A drone's folding propeller needs a hub between the motor and its two blades. Heights run from the motor's top face, positions from its axis.

- The motor has a pilot, 7.96 mm wide and 3 mm high, and two M3 threads 4.5 mm deep at 8.5 mm to each side.
- The blades pivot at 21 mm from the axis, on a line at right angles to those threads. Their roots are 4.4 mm thick, with a 0.5 mm spring washer on top.
- Each pivot is a screw with a 5 mm ground shoulder (f9, 4.96 to 4.99 mm) 10 mm long, then 5 mm of M4 thread.
- A 3 mm tie plate lies over both blades and holds the shoulders' upper ends in reamed 5 mm holes, each placed within a 0.05 mm zone. Two M3 x 20 screws pass through it and the hub into the motor.
- Each blade pulls outward with 981 N; the rotor lifts 50 N.
- Blades must swing freely by 100° each way, and any tie plate must fit any hub.
- 900 a year.

The blades' pull decides this part, so it is milled from 7075. The 10 mm shoulder has to pass blade, washer and tie plate, 7.9 mm in all, which leaves a 2 mm deep fitted seat in the hub. Below it lie 6 mm of M4 thread.

That makes the pads 8 mm high; they are 14 mm wide, on a 4 mm base plate. Two posts rise to 12.9 mm, the height of pad, blade and washer together. The M3 screws therefore clamp metal on metal, and the blades stay free to swing, up to 124° before a neck meets a post. With the tie plate on top, the screws reach 4.1 mm into the motor.

Centre bore and seats are finished in one clamping, and the seats keep their places within a 0.05 mm zone. That is too wide for any tie plate to fit any hub: the spacings in the two parts may differ by 0.1 mm, but 4.99 mm shoulders in 5 mm holes take up only 0.02 mm. Before the hub is made, the spacing must be held to 42 ± 0.01 mm, in hub and tie plate alike, with seats and holes reamed to 5 H7.

The model, in OpenSCAD:

```openscad
// Propeller hub. Each blade screw's shoulder stands in a fitted seat, over 6 mm of thread.

$fn = 96;
eps = 0.01;

SHOULDER_D = 5;
BLADE_BOLT = 21;
ROOT_T = 4.4;
PROP_HUB_T = 4;
// the tie plate is screwed down on two posts, and each blade lies on a pad
PROP_HUB_HOLES = [[0, -8.5], [0, 8.5]];
PROP_POST_D = 6.5;
PROP_PAD = 8;
PROP_PAD_D = 14;
BLADE_SEAT = 2;
WASHER_T = 0.5;
PROP_POST = PROP_PAD + ROOT_T + WASHER_T;
CLEAR_3 = 3.4;

BLADE_BOLTS = [[BLADE_BOLT, 0], [-BLADE_BOLT, 0]];


// Half an outline and its mirror image about the second axis.
function both_sides(points) = concat(
    points,
    [for (i = [len(points) - 1 : -1 : 0]) [-points[i][0], points[i][1], points[i][2]]]
);

function xy(p) = [p[0], p[1]];
function unit(v) = v / norm(v);

// The arc that rounds corner p, between a and b, of an anticlockwise outline.
function corner(a, p, b, r, steps = 24) =
    let (
        u = unit(a - p),
        v = unit(b - p),
        half = acos(u * v) / 2,
        centre = p + unit(u + v) * r / sin(half),
        from = p + u * r / tan(half) - centre,
        start = atan2(from[1], from[0]),
        turn = 180 - 2 * half
    )
    [for (i = [0 : steps])
        centre + r * [cos(start + turn * i / steps), sin(start + turn * i / steps)]];

// A convex polygon whose corners [x, y, radius] are rounded.
module outline(points) {
    n = len(points);
    polygon([
        for (i = [0 : n - 1])
            each corner(xy(points[(i + n - 1) % n]), xy(points[i]),
                        xy(points[(i + 1) % n]), points[i][2])
    ]);
}

module discs(d, at, h) {
    for (p = at)
        translate(p) cylinder(d = d, h = h);
}

module holes(d, at, h) {
    translate([0, 0, -eps]) discs(d, at, h + 2 * eps);
}

// A bore up from z = 0, with a lead-in at its mouth.
module seat(d, depth, lead = 0.4) {
    rotate_extrude()
        polygon([
            [0, -eps],
            [d / 2 + lead, -eps],
            [d / 2 + lead, 0],
            [d / 2, lead],
            [d / 2, depth],
            [0, depth]
        ]);
}

module propeller_plate(thickness) {
    linear_extrude(thickness)
        outline(both_sides([
            [4, -13, 10],
            [BLADE_BOLT + 7.5, -6, 5.5],
            [BLADE_BOLT + 7.5, 6, 5.5],
            [4, 13, 10]
        ]));
}


difference() {
    union() {
        propeller_plate(PROP_HUB_T);
        discs(PROP_PAD_D, BLADE_BOLTS, PROP_PAD);
        discs(PROP_POST_D, PROP_HUB_HOLES, PROP_POST);
    }
    seat(8, PROP_HUB_T + eps);
    holes(CLEAR_3, PROP_HUB_HOLES, PROP_POST);
    holes(4, BLADE_BOLTS, PROP_PAD);
    for (p = BLADE_BOLTS)
        translate([p[0], p[1], PROP_PAD])
            mirror([0, 0, 1])
                seat(SHOULDER_D, BLADE_SEAT, lead = 0.3);
}
```
